The wire feeder rides behind a robot's elbow and needs a bracket. It weighs 3.9 kg; allow for 4 g when the elbow hits its buffers.

Datum: elbow axis and the vertical plane of the wire. The housing has a flat pad 86 mm behind the axis, with four M6 threads at 34 and 66 mm above it and 18 and 58 mm to the arm's side. The wire enters the housing's rear cover 91 mm behind and 220 mm above the axis, and must arrive straight, rising forward at 10°. The feeder's centre is 195 mm back along that line. Its foot, 76 x 124 mm, lies 96 mm below the wire, with four M6 threads on 56 x 100, centred 26 mm to the arm's side.

Above the bracket, the rear cover hangs down to 132 mm over the axis. Spatter falls here. Yearly need: 300.

Pad and feeder foot are two flat faces at an angle, so one bent plate joins them. The leg lies on the pad, and the shelf runs back beneath the rear cover with more than 10 mm to spare. As the wire slopes by 10°, the bend is 100° instead of square, and the feeder then sits in line without wedges.

The load at 4 g is 3.9 × 39 = 153 N, about 0.2 m behind the pad: 30 N m. Across the 98 mm leg, less two screw holes, 6 mm plate sees about 60 MPa, far below the yield of S355. Stiffness decides: under the feeder's weight the shelf sags a few tenths of a millimetre, where 3 mm plate would give eight times as much and let the feeder nod.

The inside bend radius is 9 mm. The shelf ends 6 mm behind the feeder's foot, with rounded corners. It is laser-cut, bent once and powder coated.

CAD program (OpenSCAD, mm):

```openscad
// Feeder bracket.

$fn = 96;
eps = 0.1;

ELBOW_RISE = 220; // from the elbow axis up to where the wire enters the rear cover
CLEAR_6 = 6.6; // ISO 273 medium
SEAL_T = 0.8;

function grid(dx, dy, x = 0, y = 0) =
    [for (s = [[1, 1], [-1, 1], [-1, -1], [1, -1]]) [x + s[0] * dx / 2, y + s[1] * dy / 2]];

J4_BACK = 22;
// the housing's pad, behind the elbow axis; its threads, to the arm's side and up
FEEDER_PAD_Y = 86;
FEEDER_POINTS = grid(40, 32, 38, 50);

PLATE_T = 10;
// its wire aims at its entry in the rear cover, from so far behind it; its foot lies so far under the wire
FEEDER_TILT = 10;
FEEDER_OUT = 195;
FOOT_Z = -96;
J4_COVER_H = 58;
COVER_BACK = J4_BACK + PLATE_T + SEAL_T + J4_COVER_H;
SHELF_T = 6;
SHELF_R = 9;
SHELF_X = [-76, 22];
SHELF_END = 68;
SHELF_LEG = 4;
SHELF_CORNER_R = 8;
FEEDER_FOOT_POINTS = grid(56, 100, -26, 0);
BEND_Y = FEEDER_PAD_Y + SHELF_T + SHELF_R; // the axis of the bracket's bend
BEND_Z = ELBOW_RISE + (FOOT_Z - SHELF_T - SHELF_R - (BEND_Y - COVER_BACK) * sin(FEEDER_TILT)) / cos(FEEDER_TILT);
SHELF_START = (BEND_Y - COVER_BACK) * cos(FEEDER_TILT) - (BEND_Z - ELBOW_RISE) * sin(FEEDER_TILT) - FEEDER_OUT;
BEND_STEPS = 40;

module back(y) {
    translate([0, y, 0]) rotate([90, 0, 180]) children();
}

// The top of the shelf, under the feeder's foot
module on_shelf() {
    translate([0, COVER_BACK, ELBOW_RISE])
        rotate([-FEEDER_TILT, 0, 0])
            translate([0, FEEDER_OUT, FOOT_Z]) children();
}

module drill(points, d, depth) {
    for (p = points)
        translate([p[0], p[1], -depth - eps]) cylinder(d = d, h = depth + 2 * eps);
}

// Points around the bend, from the leg to the shelf
function bend(r) = [
    for (i = [0:BEND_STEPS])
        let (a = 180 - i * (90 + FEEDER_TILT) / BEND_STEPS)
            [BEND_Y + r * cos(a), BEND_Z + r * sin(a)]
];

function reversed(v) = [for (i = [len(v) - 1:-1:0]) v[i]];

// One face of the sheet, from the foot of the leg to the end of the shelf
function sheet_face(r) = concat(
    [[BEND_Y - r, SHELF_LEG]],
    bend(r),
    [[BEND_Y + r * sin(FEEDER_TILT) + (SHELF_END - SHELF_START) * cos(FEEDER_TILT),
      BEND_Z + r * cos(FEEDER_TILT) - (SHELF_END - SHELF_START) * sin(FEEDER_TILT)]]
);

module bent_sheet() {
    translate([SHELF_X[0], 0, 0])
        rotate([90, 0, 90])
            linear_extrude(SHELF_X[1] - SHELF_X[0])
                polygon(concat(sheet_face(SHELF_R + SHELF_T), reversed(sheet_face(SHELF_R))));
}

// Rounds the corner between +x and +y
module corner_cutter(r) {
    translate([0, 0, -SHELF_T - eps])
        linear_extrude(SHELF_T + 2 * eps)
            difference() {
                square(r + eps);
                circle(r);
            }
}

difference() {
    bent_sheet();
    on_shelf() {
        translate([SHELF_X[1] - SHELF_CORNER_R, SHELF_END - SHELF_CORNER_R, 0])
            corner_cutter(SHELF_CORNER_R);
        translate([SHELF_X[0] + SHELF_CORNER_R, SHELF_END - SHELF_CORNER_R, 0])
            mirror([1, 0, 0]) corner_cutter(SHELF_CORNER_R);
    }
    back(FEEDER_PAD_Y + SHELF_T) drill(FEEDER_POINTS, CLEAR_6, SHELF_T);
    on_shelf() drill(FEEDER_FOOT_POINTS, CLEAR_6, SHELF_T);
}
```
